This slider lifts one side of a telescope's tilting table. Datum: carriage tops z = 0; lifting roller at x = y = 0 in mid-travel; mm.

- Carriages: 20 wide, centred at x = −20 and 11, four M3 each, 3 deep, on 10 × 15.
- Drive: 8 mm screw at z = 12.5; its nut has a 12 mm body and two M3 holes 18 apart, one above the other.
- Lifting roller: 26 × 7, axis z = 48.5, up to 700 N. Moving +x by 20 lifts it 5.4.
- Hold-down roller: 26 × 7 at x = −5, y = 15, axis z = 16.9. It presses up with 284 N and must rise 4.6 per 20.
- Travel ends at ±20.3 on a face at x = −53.7 and a 4 mm pin ending at x = 40.3, y = 9.5, z = 3.
- Near −18 it presses a plunger at x = −45.3, z = 1.7 from y = 8.9 to 9.7; limit 11.
- Dew. 50 a year.

Two rollers press on small contact patches in dew, which calls for a stainless steel that hardens: 420. The shape is milled from both sides with stock left on the two running faces, which are then induction hardened and ground.

The ramp slopes 15°, for 5.4 mm in 20. The track under the flange slopes 13°, for 4.6 mm. The ramp stands on a rib 8 mm wide, just over the roller's 7, and the flange reaches out to y = 17.5 over the second roller.

The foot is 5.5 mm thick and runs from x = −33.4 to 20, so each end meets its stop at 20.3 mm of travel. A lip lies against the carriages' sides and squares the wedge to the rail. A 30° bevel on the foot's corner works the plunger.

The flange covers half of the carriage screws, so 5 mm holes through it pass the driver.

The model, in CadQuery:

```python
"""Wedge. The origin is level with the carriages, under the roller at mid-stroke."""

import math
import cadquery as cq

PITCH = {3: 0.5, 4: 0.7, 5: 0.8, 6: 1, 8: 1.25, 12: 1.75}
TAP_DRILL = {3: 2.5, 4: 3.3, 5: 4.2, 6: 5, 8: 6.8, 12: 10.2}
CLEARANCE = {3: 3.4, 4: 4.5, 5: 5.5, 6: 6.6}
DRILL_POINT = 140
BASE_T = 15
TURNTABLE_T = 14
DECK = BASE_T + TURNTABLE_T
BLOCK_X = 56
SCREW_H = 21.5
HINGE_H = 35
SCREW_Z, HINGE_Z = DECK + SCREW_H, DECK + HINGE_H
WEDGE_ANGLE, STROKE = 15, 40
OVERRUN = 0.3  # from each end of the stroke to its stop
END_STOP = STROKE / 2 + OVERRUN
THRUST_NIP = 0.3
THRUST_X = THRUST_NIP - BLOCK_X
RETAINER_T = 2
NUT_HOLES = 18
NUT_THREAD = 5.5
RAIL_SUNK = 1
CARRIAGE_W = 20
CARRIAGE_H = 10
CARRIAGE_HOLES = (10, 15)
CARRIAGE_XS = (-20, 11)  # one under each end of the ramp
RAIL_Z = DECK - RAIL_SUNK
WEDGE_Z = RAIL_Z + CARRIAGE_H
CHEEK_H = 24
TOP_Z = HINGE_Z + CHEEK_H
TYRE_D = 26
ROLLER_DROP = 1.5
ROLLER_Z = TOP_Z - ROLLER_DROP
WEDGE_THICK, WEDGE_THIN, WEDGE_RIB_W, WEDGE_R, WEDGE_BLEND = -25, 20, 8, 2.6, 0.5
WEDGE_WINDOW_H, WEDGE_BORE, PILLAR_X, PILLAR_Y = 12.6, 9, (-9.6, 0.6), (-7.5, 8.5)  # the nut floats in its window until it is tightened
FOOT_T, FOOT_SIDE, FOOT_LIP = 5.5, 10.5, 1.5  # the lip lies against both carriages; M3 x 8 stays off the floor of their threads
FLANGE_T, FLANGE_EDGE, FLANGE_ROOT, DRIVER_HOLE_D = 6, 17.5, 0.6, 5
TRACK_ANGLE = 13  # flatter than the ramp, as it is nearer to the hinge
CAM_X, CAM_ANGLE = -25.5, 30  # the foot's corner presses the home switch
FOOT_END = THRUST_X + RETAINER_T + END_STOP
FOOT_NEAR = -CARRIAGE_W / 2 - FOOT_LIP
NUT_H = SCREW_Z - WEDGE_Z
RAMP_H = ROLLER_Z - WEDGE_Z - TYRE_D / 2 / math.cos(math.radians(WEDGE_ANGLE))
TRACK_H = RAMP_H - FLANGE_T


def corners(length, width):
    return [(sx * length / 2, sy * width / 2) for sx in (-1, 1) for sy in (-1, 1)]


WEDGE_HOLES = [(carriage + x, y) for carriage in CARRIAGE_XS for x, y in corners(*CARRIAGE_HOLES)]
DRIVER_HOLES = [(x, y) for x, y in WEDGE_HOLES if y > 0]


def point(d):
    return d / 2 / math.tan(math.radians(DRILL_POINT / 2))


def tapped(size, depth):
    """A tapped hole that runs along -x from the origin."""
    core, drilled = TAP_DRILL[size], depth + 2 * PITCH[size]
    profile = [(0, 0), (0, size / 2), (-depth, size / 2), (-depth, core / 2), (-drilled, core / 2), (-drilled - point(core), 0)]
    return cq.Workplane("XY").polyline(profile).close().revolve(360, (0, 0, 0), (1, 0, 0))


def ramp(x):
    return RAMP_H - x * math.tan(math.radians(WEDGE_ANGLE))


def track(x):
    return TRACK_H - x * math.tan(math.radians(TRACK_ANGLE))


def wedge_blank():
    """The wedge before its sides are relieved."""
    sill = NUT_H - WEDGE_WINDOW_H / 2
    outline = [(FOOT_END, -FOOT_LIP), (WEDGE_THIN, -FOOT_LIP), (WEDGE_THIN, ramp(WEDGE_THIN)),
               (WEDGE_THICK, ramp(WEDGE_THICK)), (WEDGE_THICK, sill), (FOOT_END, sill)]
    return (
        cq.Workplane("XZ", origin=(0, FOOT_NEAR, 0))
        .polyline(outline).close()
        .extrude(-(FLANGE_EDGE - FOOT_NEAR))
        .edges("|Y")
        .edges(cq.selectors.NearestToPointSelector((WEDGE_THICK, (FOOT_NEAR + FLANGE_EDGE) / 2, sill)))
        .fillet(2 * WEDGE_R)
    )


def wedge_reliefs():
    """Those of the near side and those of the far side, each with its span in x, its low and high edges, its corner radius and the y of its floor."""
    wide, run = 2 * WEDGE_R, WEDGE_R + 1
    whole = (FOOT_END - 2 * run, WEDGE_THIN + 2 * run)
    ends = ((FOOT_END - run, PILLAR_X[0]), (PILLAR_X[1], WEDGE_THIN + run))

    def over(x):
        return ramp(x) + run

    def root(x):
        return track(x) - FLANGE_ROOT

    def lintel(x):
        return NUT_H + WEDGE_WINDOW_H / 2

    near = [(whole, FOOT_T, over, wide, PILLAR_Y[0]),  # pillar
            *[(span, FOOT_T, over, WEDGE_R, -WEDGE_RIB_W / 2) for span in ends],  # rib
            *[(span, NUT_H - WEDGE_WINDOW_H / 2, lintel, WEDGE_R, WEDGE_RIB_W / 2 + 2 * WEDGE_BLEND) for span in ends]]  # window
    far = [(whole, -FOOT_LIP - run, track, wide, FOOT_SIDE),  # track
           (whole, FOOT_T, root, wide, PILLAR_Y[1]),  # pillar
           *[(span, FOOT_T, root, WEDGE_R, WEDGE_RIB_W / 2) for span in ends]]  # rib
    return near, far


def cam_line():
    """The ends of the bevel on the foot's corner."""
    return (CAM_X, FOOT_SIDE), (FOOT_END, FOOT_SIDE - (CAM_X - FOOT_END) * math.tan(math.radians(CAM_ANGLE)))


def relief_form(span, low, high, r, floor, side):
    """What is cut away from a side of the wedge down to y = floor, with a blend round the floor."""
    left, right = span
    return (
        cq.Workplane("XZ", origin=(0, floor, 0))
        .polyline([(left, low), (right, low), (right, high(right)), (left, high(left))]).close()
        .extrude(-side * (FLANGE_EDGE - FOOT_NEAR))
        .edges("|Y").fillet(r)
        .faces("<Y" if side > 0 else ">Y").edges().fillet(WEDGE_BLEND)
    )


part = wedge_blank()
for reliefs, side in zip(wedge_reliefs(), (-1, 1)):
    for relief in reliefs:
        part = part.cut(relief_form(*relief, side))

part = part.cut(
    cq.Workplane("XY", origin=(FOOT_END, FOOT_NEAR + FOOT_LIP, -FOOT_LIP))
    .box(WEDGE_THIN - FOOT_END, 2 * CARRIAGE_W, FOOT_LIP, centered=False)
)
part = part.cut(cq.Workplane("XY").polyline([(FOOT_END, FOOT_SIDE), *reversed(cam_line())]).close().extrude(FOOT_T))

part = part.cut(
    cq.Workplane("YZ", origin=(WEDGE_THIN, 0, NUT_H))
    .circle(WEDGE_BORE / 2)
    .extrude(-(WEDGE_THIN - FOOT_END))
)
for s in (-1, 1):
    part = part.cut(tapped(3, NUT_THREAD).translate((WEDGE_THIN, 0, NUT_H + s * NUT_HOLES / 2)))
part = part.cut(cq.Workplane("XY").pushPoints(WEDGE_HOLES).circle(CLEARANCE[3] / 2).extrude(FOOT_T))
for x, y in DRIVER_HOLES:
    part = part.cut(
        cq.Workplane("XY", origin=(x, y, ramp(x) + FLANGE_T / 2))
        .circle(DRIVER_HOLE_D / 2)
        .extrude(-2 * FLANGE_T)
    )

result = part
```
